Rear cover for the small servo motors in a robot's wrist and forearm, three in each robot, 600 a year. It encloses brake and encoder and carries two cable sockets.

Measured in mm from the end shield's rear face:
- Shield: 62 square, corners 13, with a centring step of 55.96, 2 high.
- Brake 48 across, from 2 to 28; on it the encoder, 34 across, to 39; the heads of its screws reach 41.5.
- Four M3 screws, 40 long under the head, on a circle of 68 at 45°, clamp cover and shield to the housing. Their threads begin 6 in front of the datum and are 11 deep.
- Two M15 × 1 sockets in one side, centred at 33.5, 9.5 to each side of the middle; thread 4 long, flats 17.
- One motor lies in a hollow 70 square with corners of 21, which ends at 54. Its plugs, 16 across, reach the sockets through a round opening of 48 in the hollow's side, centred at 24.
- Damp; the sockets' shells earth the motor through this piece.

The hollow leaves 4 mm at each flat of a 62 mm square motor and about 2 at the corners, so the cover keeps the shield's outline and nothing but the sockets stands out. It is milled from 6061-T6, which conducts and so earths the motor through the sockets' threads; these, the front face and the seats under the screws' heads stay bare metal, so that the earth path goes on to shield and housing.

The room is 56 across, which centres on the shield's step, and 43 deep, 4 beyond the encoder and 1.5 beyond its screws' heads. With an end wall of 3 the cover is 46 long and stays 8 short of the hollow's end.

At the flats only 3 mm of wall remain. The sockets sit off the middle, where the round room draws away from the flat side, so most of each thread finds more metal than that. Between the two threads 4 mm are left.

The screws run through the corners. Their heads are sunk 18, so that 40 mm screws reach about 6 into the housing.

CAD program (FreeCAD, mm):

```python
"""Wrist servo cover. z = 0 is the motor's mounting face and z runs to the rear; the brief's datum, the shield's rear face, is at z = 74."""

import math
import FreeCAD as App
import Part
from FreeCAD import Vector

LEAD = 0.5
CLEARANCE = {3: 3.4}
COUNTERBORE = {3: 6}


def polar(r, angle):
    return r * math.cos(math.radians(angle)), r * math.sin(math.radians(angle))


def circle_of(d, count, start=0):
    return [polar(d / 2, start + 360 * k / count) for k in range(count)]


# 62 frame, 1.27 N m, 400 W, for J4, J5 and J6
width, corner = 62, 13
shield, length, end_wall, cover_d = 74, 120, 3, 56
ties, tie_m, tie_sunk = circle_of(68, 4, 45), 3, 18

SMALL_WAY_Z = 107.5
WRIST_SOCKET = 15  # a tapped hole's d is its thread
SMALL_WAY_DEPTH = 10
SMALL_SOCKETS = (-9.5, 9.5)  # power and brake; encoder
over = 1  # how far above the face the counterbore starts

cover = Part.makeBox(width, width, length - shield, Vector(-width / 2, -width / 2, shield))
upright = [e for e in cover.Edges if e.BoundBox.ZLength > (length - shield) / 2]
cover = cover.makeFillet(corner, upright)

# A round, flat-bottomed recess with a lead-in.
r = cover_d / 2
cover_room = Part.makeCylinder(r, length - end_wall - shield, Vector(0, 0, shield))
lead_in = Part.makeCone(r + LEAD, r, LEAD, Vector(0, 0, shield))
cover = cover.cut(cover_room).cut(lead_in)

holes = []
for x, y in ties:
    holes.append(Part.makeCylinder(CLEARANCE[tie_m] / 2, length - shield + 2 * over, Vector(x, y, shield - over)))
    holes.append(Part.makeCylinder(COUNTERBORE[tie_m] / 2, tie_sunk + over, Vector(x, y, length - tie_sunk)))
for y in SMALL_SOCKETS:
    holes.append(Part.makeCylinder(WRIST_SOCKET / 2, SMALL_WAY_DEPTH + over,
                                   Vector(-width / 2 - over, y, SMALL_WAY_Z), Vector(1, 0, 0)))
for hole in holes:
    cover = cover.cut(hole)

result = cover.removeSplitter()
Part.show(result)
```
